The upper front of a laboratory instrument needs a casing piece that joins a steel bulkhead to a leaning display frame and carries two pinch valves and a rotary switch; 100 a year are built, and they are wiped with ethanol. From centre x 0, bulkhead face y 0 (front negative) and bench z 0, bulkhead screws come at x ±87, z 186 and 442, and a lower casing, 203 wide and 20 deep, ends at z 169.6. The frame's front starts at y -52, z 246.5 and leans back 4.5°; its back is 14 mm behind, with M4 screws on 178 x 196 centred 128 up the face. The valves seat at x ±52, z 202, y -36.5, with 27 mm heads, a 15 mm moving disc and screws at ±11; the switch (M9 neck, 3 mm peg 9 above) seats at z 248.5, y -29, under a knob of 25 mm radius. An 87 mm dock at z 312 and a display back of 116 x 66 at z 425 pass through, and a 3 mm hood, 203 wide outside with its top at z 492, closes from behind.

The valves sit low and the display frame stands well forward, so the front has to sweep out between them. A cove of 37 mm radius does this. Bent sheet cannot follow that shape around two round bosses, and 100 a year will not carry a steel mould, so the piece is cast in polyurethane from a soft mould and painted.

The front and bottom walls are 4 mm, also around the switch's recess, so that the resin cures evenly there. The sides are 5.3 mm and the top is 7.25 mm, because they reach inward to carry the lip. The thick top cures hotter and may sink a little, so look for sink marks there before painting. That recess has a radius of 26 mm, 1 mm more than the knob. Each valve stands on a tapered boss, about 47 mm across with a rounded edge, with a 16 mm hole for the moving disc.

One opening of 140 x 206 mm passes the dock and the display's back. M4 inserts are cast into 11 mm bosses for the bulkhead's screws.

A lip, 2 mm thick and 10 mm long, runs back inside the hood with 0.3 mm of play at each side. It guides the hood, leads liquid in the seam down the sides, and leaves about 2 mm under the roof for a foam seal.

The model, in FreeCAD:

```python
"""Upper fascia."""

from math import cos, radians, sin, tan

import FreeCAD as App
import Part
from FreeCAD import Vector

FRONT = Vector(0, -1, 0)
BACK = Vector(0, 1, 0)


def grid(dx, dy, x=0, y=0):
    """The four corners of a dx by dy pattern about x, y."""
    return [(x + i * dx / 2, y + j * dy / 2) for j in (-1, 1) for i in (-1, 1)]


def polar(r, angle):
    return r * cos(radians(angle)), r * sin(radians(angle))


HALF = 101.5
SEAM = 170
TOP = 492
CORNER = 18
HOOD_T = 3
LIP_HALF = HALF - HOOD_T - 0.3
LIP_TOP = TOP - HOOD_T - 2.25
LIP_T = 2
LIP_L = 10
NOSE = 20
WALL = 4
COVE_Z = 227.5
COVE_R = 37
COVE_SLOPE = 30
UPPER_BOSSES = grid(174, 256, 0, 314)
FACE = App.Placement(Vector(0, -52, 246.5), App.Rotation(Vector(1, 0, 0), 90 - 4.5))  # the front of the bezel, which is the display frame, from its lower edge
BEZEL_T = 14
BEZEL_BOSSES = grid(178, 196, 0, 128)
SELECTOR_Z = 248.5
SELECTOR_R = 25
SELECTOR_SEAT = -29
SWITCH_PEG = (0, 9)
VALVE_X = 52
VALVE_Z = 202
VALVE_Y = -36.5
BOSS_D = 47
PINCHER_D = 15
VALVE_SCREWS = [(-11, 0), (11, 0)]


def lip_panel(inset, y, depth):
    """An upright panel that fits under the roof."""
    half, top = LIP_HALF - inset, LIP_TOP - inset
    panel = Part.makeBox(2 * half, depth, top - SEAM, Vector(-half, y, SEAM))
    corners = [e for e in panel.Edges if e.CenterOfMass.z > top - 1 and abs(e.CenterOfMass.x) > half - 1]
    return panel.makeFillet(CORNER - HOOD_T - inset, corners)


def upper_body(inset):
    """Upright between the valves, it sweeps forward in a cove to meet the bezel."""
    knee = (inset - NOSE, COVE_Z + inset * tan(radians(COVE_SLOPE)))
    dy, dz = polar(70, 180 - COVE_SLOPE)
    half = HALF - inset

    # the cove is an arc tangent to the upright and to the slope
    r = COVE_R + inset
    turn = 90 - COVE_SLOPE
    centre = (knee[0] - r, knee[1] - r * tan(radians(turn / 2)))
    start, middle, end = [
        Vector(-half, centre[0] + y, centre[1] + z)
        for y, z in (polar(r, 0), polar(r, turn / 2), polar(r, turn))
    ]
    side = Part.makePolygon([
        end,
        Vector(-half, knee[0] + dy, knee[1] + dz),
        Vector(-half, knee[0] + dy, TOP - inset),
        Vector(-half, 0, TOP - inset),
        Vector(-half, 0, SEAM + inset),
        Vector(-half, knee[0], SEAM + inset),
        start,
    ])
    outline = Part.Wire(side.Edges + [Part.Arc(start, middle, end).toShape()])
    body = Part.Face(outline).extrude(Vector(2 * half, 0, 0))

    rims = [
        e for e in body.Edges
        if abs(e.CenterOfMass.x) > 1
        and knee[0] + dy + 1 < e.CenterOfMass.y < -1
        and e.CenterOfMass.z > SEAM + inset + 1
    ]
    body = body.makeFillet(CORNER - inset, rims)

    bezel = Part.makeBox(300, 450, 100, Vector(-150, -150, -BEZEL_T - inset))
    bezel.Placement = FACE
    body = body.cut(bezel)

    for s in (-1, 1):
        body = body.fuse(Part.makeCone(
            BOSS_D / 2 + 1.5 - inset, BOSS_D / 2 - inset, -VALVE_Y - NOSE + 2,
            Vector(s * VALVE_X, inset - NOSE + 2, VALVE_Z), FRONT))
    if not inset:
        cones = [f for f in body.Faces if isinstance(f.Surface, Part.Cone)]
        body = body.makeFillet(3, [e for f in cones for e in f.Edges if not isinstance(e.Curve, Part.Line)])
    return body


def selector_bore(r, y):
    """Open to the front from y, with its seam at the bottom, in the open cove."""
    bore = Part.makeCylinder(r, NOSE, Vector(0, y, SELECTOR_Z), FRONT)
    return bore.rotated(Vector(0, 0, SELECTOR_Z), FRONT, 90)


room = upper_body(WALL).common(lip_panel(LIP_T, -4 * NOSE, 4 * NOSE))
for x, z in UPPER_BOSSES:
    room = room.cut(Part.makeCylinder(5.5, 2 * NOSE, Vector(x, 0, z), FRONT))
room = room.cut(selector_bore(SELECTOR_R + 1 + WALL, SELECTOR_SEAT + WALL))

fascia = upper_body(0).cut(room)

# the lip guides the hood, and leads what enters the seam down the sides
lip = lip_panel(0, 0, LIP_L).cut(lip_panel(LIP_T, 0, LIP_L))
fascia = fascia.fuse(lip).removeSplitter()

fascia = fascia.cut(selector_bore(SELECTOR_R + 1, SELECTOR_SEAT))

# opening behind the bezel
opening = Part.makeBox(140, 2 * NOSE, 206, Vector(-70, -2 * NOSE, 367 - 103))
opening = opening.makeFillet(8, [e for e in opening.Edges if abs(e.Length - 2 * NOSE) < 0.01])
fascia = fascia.cut(opening)

holes = [
    Part.makeCylinder(4.7, WALL + 1, Vector(0, SELECTOR_SEAT, SELECTOR_Z), BACK),
    Part.makeCylinder(1.6, WALL + 1, Vector(SWITCH_PEG[0], SELECTOR_SEAT, SELECTOR_Z + SWITCH_PEG[1]), BACK),
]
for s in (-1, 1):
    valve = Vector(s * VALVE_X, VALVE_Y, VALVE_Z)
    holes.append(Part.makeCylinder(PINCHER_D / 2 + 0.5, WALL, valve, BACK))
    for x, z in VALVE_SCREWS:
        holes.append(Part.makeCylinder(1.2, WALL, valve + Vector(x, 0, z), BACK))
for x, y in BEZEL_BOSSES:
    hole = Part.makeCylinder(2.25, WALL, Vector(x, y, -BEZEL_T - WALL))
    hole.Placement = FACE
    holes.append(hole)
for x, z in UPPER_BOSSES:  # cast-in inserts
    holes.append(Part.makeCylinder(2.5, 8, Vector(x, 0, z), FRONT))
for hole in holes:
    fascia = fascia.cut(hole)

result = fascia.removeSplitter()
Part.show(result)
```
